Each side of a six-wheeled robot has a closed belt drive. This part is its case, between chassis wall and outer cover. 120 are needed a year.

Datum: the middle axle's line at the chassis wall; u along the robot, v up, w outward.

- End axles at u = ±90, v = 3; they shift 0.8 mm outward to tension the belts.
- Pulleys, 22 mm across, lie within w = 6.1 to 25.9 on all three axles. Two belts join them.
- Chassis wall: M3 nuts at (±28, 1.5) and (±68, 1.5).
- Cover, which carries the axles: 3 mm dowel holes at (±38.5, 1.5), M3 screws at (±49, 1.5).
- Motor mount on the inner face: M3 screws at (14.5, 5) and (-14.5, -5), 3 mm dowels at (14.5, -5) and (-14.5, 5).
- A 19 mm coupling turns on the middle axle up to w = 5.5.
- Nothing below v = -14, for floor clearance.
- Loads: 80 N upward on a wheel at w = 54.5; motor torque 0.7 N m.

Motor and axles are aligned through this case, so it is milled from 6061-T6 flat bar, with dowel holes reamed from the face in which each dowel stands.

It is 26.5 mm deep with a 5 mm floor, which leaves 1.1 mm below the pulleys and 0.6 mm above. The chamber follows the three axles at a radius of 11.6 mm, 0.6 mm outside the pulleys' flanges, and allows for the tension shift.

All screws to chassis and cover lie in a row inside the belt loops. Two islands, 9 mm wide, stand there and take them, so the case needs no outer lugs. The wheel load tips the case with 80 × 54.5 = 4.4 N m. Over 16.5 mm from screws to top edge, that is 264 N, or 53 MPa even if a single M3 bolt took it all.

The underside lies at v = -13.25. This keeps the floor clearance but leaves a wall of only 1.65 mm under the middle pulley. A 21 mm hole clears the coupling by 1 mm.

The part in FreeCAD (millimetres):

```python
"""Drive housing. The belt case. It carries the motor; the axles come off with the cover."""

import math
import FreeCAD as App
import Part
from FreeCAD import Vector

M3_CLEAR = 3.4
BELT_CENTRES, DROP = 90, 3  # the middle axles lie lower, which eases turning
WHEEL_U = math.sqrt(BELT_CENTRES ** 2 - DROP ** 2)
AXLES = [(-WHEEL_U, DROP), (0, 0), (WHEEL_U, DROP)]
HOUSING_WALL = 5
HOUSING_THICK = 26.5
COUPLING_HOLE = 21
BLOCK_TOP = 18
BLOCK_BOTTOM = -13.25
CHAMBER_R = 11.6
HOUSING_END = (105, 15)
ISLAND_V, ISLAND_R, BOLT_U, DOWEL_U, COVER_SCREW_U = 1.5, 4.5, (28, 68), 38.5, 49
BOLTS = [(s * u, ISLAND_V) for s in (-1, 1) for u in BOLT_U]
COVER_DOWELS = [(s * DOWEL_U, ISLAND_V) for s in (-1, 1)]
COVER_SCREWS = [(s * COVER_SCREW_U, ISLAND_V) for s in (-1, 1)]
DOWEL_PRESS = 2.98
COVER_TAP_DEEP = 8
DOWEL_DEEP = 6
TAKE_UP = 0.8
MOUNT_SCREWS = [(14.5, 5), (-14.5, -5)]
MOUNT_DOWELS = [(14.5, -5), (-14.5, 5)]


def block(half, corner):
    box = Part.makeBox(2 * half, BLOCK_TOP - BLOCK_BOTTOM, HOUSING_THICK, Vector(-half, BLOCK_BOTTOM, 0))
    uprights = [e for e in box.Edges if e.BoundBox.ZLength > HOUSING_THICK / 2]
    return box.makeFillet(corner, uprights)


def island(u1, u2):
    low, high = ISLAND_V - ISLAND_R, ISLAND_V + ISLAND_R
    a, b = Vector(u1, low, HOUSING_WALL), Vector(u2, low, HOUSING_WALL)
    c, d = Vector(u2, high, HOUSING_WALL), Vector(u1, high, HOUSING_WALL)
    wire = Part.Wire([
        Part.LineSegment(a, b).toShape(),
        Part.Arc(b, Vector(u2 + ISLAND_R, ISLAND_V, HOUSING_WALL), c).toShape(),
        Part.LineSegment(c, d).toShape(),
        Part.Arc(d, Vector(u1 - ISLAND_R, ISLAND_V, HOUSING_WALL), a).toShape(),
    ])
    return Part.Face(wire).extrude(Vector(0, 0, HOUSING_THICK))


def chamber():
    """The room for belts and pulleys, round two islands that take the screws."""
    points = [Vector(u + TAKE_UP * u / WHEEL_U, v, 0) for u, v in AXLES]
    plan = Part.Face(Part.makePolygon(points + points[:1])).makeOffset2D(CHAMBER_R)
    plan.translate(Vector(0, 0, HOUSING_WALL))
    room = plan.extrude(Vector(0, 0, HOUSING_THICK))
    room = room.cut(island(BOLT_U[0], BOLT_U[1]))
    return room.cut(island(-BOLT_U[1], -BOLT_U[0]))


housing = block(*HOUSING_END).cut(chamber())
for points, d in (([(0, 0)], COUPLING_HOLE), (BOLTS, M3_CLEAR), (MOUNT_DOWELS, DOWEL_PRESS), (MOUNT_SCREWS, 3)):
    for u, v in points:
        housing = housing.cut(Part.makeCylinder(d / 2, HOUSING_THICK, Vector(u, v, 0)))

down = Vector(0, 0, -1)
for u, v in COVER_DOWELS:
    housing = housing.cut(Part.makeCylinder(DOWEL_PRESS / 2, DOWEL_DEEP + 1, Vector(u, v, HOUSING_THICK), down))
for u, v in COVER_SCREWS:  # M3, blind
    top = Vector(u, v, HOUSING_THICK)
    housing = housing.cut(Part.makeCylinder(1.5, COVER_TAP_DEEP, top, down))
    housing = housing.cut(Part.makeCylinder(1.25, COVER_TAP_DEEP + 2, top, down))

result = housing
Part.show(result)
```
